- Keeps the heat of a press's platen out of the aluminium plate above it, while passing the press force.
- Datum: centre, x right, y rearward.
- Below: four stainless spacers, 10 mm outside diameter and 4 mm high, at (±57, ±36). M4 screws clamp the stack through them.
- Above: a flat plate, 130 x 90 mm. Ends of M5 bolts stick 3.5 mm out of it at (±50, ±18).
- Passing through: a 10 mm lead screw at the centre; a probe 8 mm across at (−13, 14); a hex key at (±32, −34); a cut-out, earth lug and wires over x 8 to 47, from y 29 to the rear edge.
- Force: 80 N a spacer, 250 N in a motor stall, besides the screws' clamping.
- Platen up to 200 °C, for hours at a time.
- One in each machine, 1,000 a year.

Most plastics soften or creep at 200 °C under clamped screws. Mica sheet bears the heat and the pressure, so I use it 3 mm thick.

It matters most at the spacers. Alone, four steel rings with 64 mm² each and 4 mm height would pass about 1 W/K. With 3 mm of mica on top of them, at roughly 0.3 W/mK, that path drops to about 0.025 W/K, or 3 W at a difference of 120 K. The clamping screws still bypass it.

The sheet covers the full 130 x 90 mm, so one piece serves all four spacers. It doesn't screen the plate above from radiant heat: mica absorbs about 0.75 of what reaches it, bare aluminium about 0.1, and the sheet lies against the plate and passes most of it on. It is laser-cut in one go, with 4 mm corner radii.

Away from the spacers, then, the full sheet does harm. Between black faces of its area, at 200 °C and 80 °C, about 20 W would radiate. From the platen's dark coat the mica takes up to 14 W of that; the bare plate would take about 2 W. The sheet must give way to four mica washers, 12 mm across with 4.5 mm holes and 3 mm thick, one on each spacer. They keep the spacers' path at 0.025 W/K and leave the rest of the plate bare.

Openings are loose, because nothing locates on them except the 4.5 mm screw holes: 14 mm for the lead screw, 12 mm for the probe, 6 mm for the key and the bolt ends. A notch open to the rear lets the cut-out's wires out.

The part in OpenSCAD (millimetres):

```openscad
// Insulator.

$fn = 96;

function grid(xs, ys) = [for (x = xs, y = ys) [x, y]];
function four(x, y) = grid([-x, x], [-y, y]);
function pair(x, about = [0, 0]) = [about - [x, 0], about + [x, 0]];

PLATEN = [130, 90];
INSULATOR_T = 3;
PLATEN_SCREWS = four(57, 36);
SPRINGS = four(50, 18);
HEATER_X = 32;
CUTOUT_AT = [HEATER_X, 37];
PROBE_AT = [-13, 14];
HEATER_SCREWS = pair(HEATER_X, [0, -34]);
SCREW_D = 10;
CLEAR_M4 = 4.5;
CENTRE = [[0, 0]];

module bore(d, at = CENTRE) {
    for (pos = at)
        translate(pos) circle(d = d);
}

module block(w, l, r, at = CENTRE) {
    for (pos = at)
        translate(pos)
            offset(r = r)
                square([w - 2 * r, l - 2 * r], center = true);
}

// Openings that the plate above has too: room for lead screw, probe, cut-out,
// earth lug and the key to the heaters' set screws.
module head_openings() {
    bore(SCREW_D + 4);
    bore(CLEAR_M4, PLATEN_SCREWS);
    bore(6, HEATER_SCREWS);
    bore(12, [PROBE_AT]);
    block(43, 40, r = 2, at = [[27.5, CUTOUT_AT.y + 10]]);
}

linear_extrude(INSULATOR_T)
    difference() {
        block(PLATEN.x, PLATEN.y, r = 4);
        head_openings();
        bore(6, SPRINGS);
    }
```
